Behind the elbow of a small robot arm is an opening that must be closed to IP67. Its flat face stands 44 mm behind the elbow's axis and is 91 mm wide, from 48.1 mm below the axis to 54.1 mm above, with R14 corners. M3 threads lie 37 mm each side of the middle at +47 mm, and 25.5 mm each side at -43 mm; the gasket is squeezed to 0.8 mm. A motor 40 mm wide sticks out 23.8 mm beyond the face, between -40 and +3 mm. Above it is a cable clip 20.4 mm across, centred 2.2 mm beyond the face at +31 mm. As the elbow turns, the upper arm passes close by, so nothing may lie more than 86 mm from the axis. We need 3,000 a year.

The motor sets the depth and the passing upper arm sets the shape. I put the back 28 mm behind the face. With a 2.5 mm wall the inside is at 25.5 mm and clears the motor by 1.7 mm, and by 1.4 mm at the motor's top edge, where the back already curves forward. The lower rear corner, rounded 6 mm, then lies 84 mm from the axis.

An upright back carried to the top would put the upper corner at 87 mm, over the limit. So the back slopes forward by about 21° above the motor, which still leaves nearly 2 mm round the cable clip.

Such a shell suits die casting in A380 at this volume, with 2° of draft on its sides. Four M3 heads bear 4 mm above the rim, in recesses that run out through the side, because less than 2 mm of metal would be left outside them. The rim is skimmed for the gasket and the cover is painted.

The model, in CadQuery:

```python
"""Elbow cover."""

import math
import cadquery as cq


def slope(degrees):
    return math.tan(math.radians(degrees))


DRAFT = 1
STOCK = 0.5  # on machined faces
COVER_WALL = 2.5
GASKET_GAP = 0.8  # the gasket, squeezed by a fifth: 1 N m on its M4 screws, 0.4 N m on M3
CLEARANCE = 3.4
HEAD = 5.5
ELBOW_REAR = 44
HALF_WIDTH, BOTTOM, TOP, CORNER = 45.5, -48.5 + 0.4, 54.5 - 0.4, 14  # the cover's edge line
ELBOW_TAIL = [(50, 56), (72, 4)]  # the cover's sloping back
ELBOW_SCREWS = [(-37, 47), (37, 47), (-25.5, -43), (25.5, -43)]
RIM = ELBOW_REAR + GASKET_GAP
SEAT = 4


def edge_line(inset):
    return (
        cq.Sketch()
        .rect(2 * (HALF_WIDTH - inset), TOP - BOTTOM - 2 * inset)
        .vertices()
        .fillet(CORNER - inset)
    )


def toward_edge(y, z):
    """Direction and distance from a screw to the nearest side of the edge line."""
    if z < 0:
        return -math.pi / 2, z - BOTTOM
    dy = y - math.copysign(HALF_WIDTH - CORNER, y)
    dz = z - (TOP - CORNER)
    return math.atan2(dz, dy), CORNER - math.hypot(dy, dz)


def recess(y, z, r, start):
    """A screw's open recess, which runs out through the nearest side and widens toward the back."""
    angle, distance = toward_edge(y, z)
    reach = distance + 1
    height = RIM + 32 - start
    wide = r + height * slope(1.5 * DRAFT)
    middle = (start, y + reach / 2 * math.cos(angle), z + reach / 2 * math.sin(angle))
    return (
        cq.Workplane("YZ", origin=middle)
        .slot2D(reach + 2 * r, 2 * r, math.degrees(angle))
        .workplane(offset=height)
        .slot2D(reach + 2 * wide, 2 * wide, math.degrees(angle))
        .loft(ruled=True)
    )


def elbow_cover_body(wall):
    (x0, z0), (x1, z1) = ELBOW_TAIL
    start = RIM - STOCK - bool(wall)
    height = x1 + 1 - start
    body = (
        cq.Workplane("YZ", origin=(start, 0, (BOTTOM + TOP) / 2))
        .placeSketch(
            edge_line(wall),
            edge_line(wall + height * slope(2 * DRAFT)).moved(cq.Location(cq.Vector(0, 0, height))),
        )
        .loft(ruled=True)
    )

    # the back: upright below, then a round, then a slope that is tangent to it
    u, v, r = x1 - 30, z1 - 5, 30 - wall
    end = (x0 - 2 - 1.07 * wall, z0 + 10)
    turn = math.atan2(end[1] - v, end[0] - u) + math.asin(r / math.dist((u, v), end)) - math.pi / 2
    back = (
        cq.Workplane("XZ")
        .moveTo(0, -80)
        .lineTo(x1 - wall, -80)
        .lineTo(x1 - wall, v)
        .threePointArc(
            (u + r * math.cos(turn / 2), v + r * math.sin(turn / 2)),
            (u + r * math.cos(turn), v + r * math.sin(turn)),
        )
        .lineTo(*end)
        .lineTo(0, z0 + 10)
        .close()
        .extrude(60, both=True)
    )

    # the outer edges of the back, without the two lines across it
    return (
        body.intersect(back)
        .faces()
        .filter(lambda f: f.normalAt().x > 0.5)
        .edges()
        .filter(lambda e: abs(e.Center().y) > 1 or abs(e.Center().z) > 15)
        .fillet(6 - wall)
    )


head = HEAD / 2 + 0.6
skin = elbow_cover_body(0)
room = elbow_cover_body(COVER_WALL)
for y, z in ELBOW_SCREWS:
    skin = skin.cut(recess(y, z, head, RIM + SEAT))
    room = room.cut(recess(y, z, head + 1.8, RIM - 2))

rim = cq.Workplane("YZ", origin=(RIM, 0, 0)).rect(200, 200).extrude(-10)
screw_holes = (
    cq.Workplane("YZ", origin=(RIM, 0, 0))
    .pushPoints(ELBOW_SCREWS)
    .circle(CLEARANCE / 2)
    .extrude(SEAT + 0.5)
)

result = skin.cut(room).cut(rim).cut(screw_holes)
```
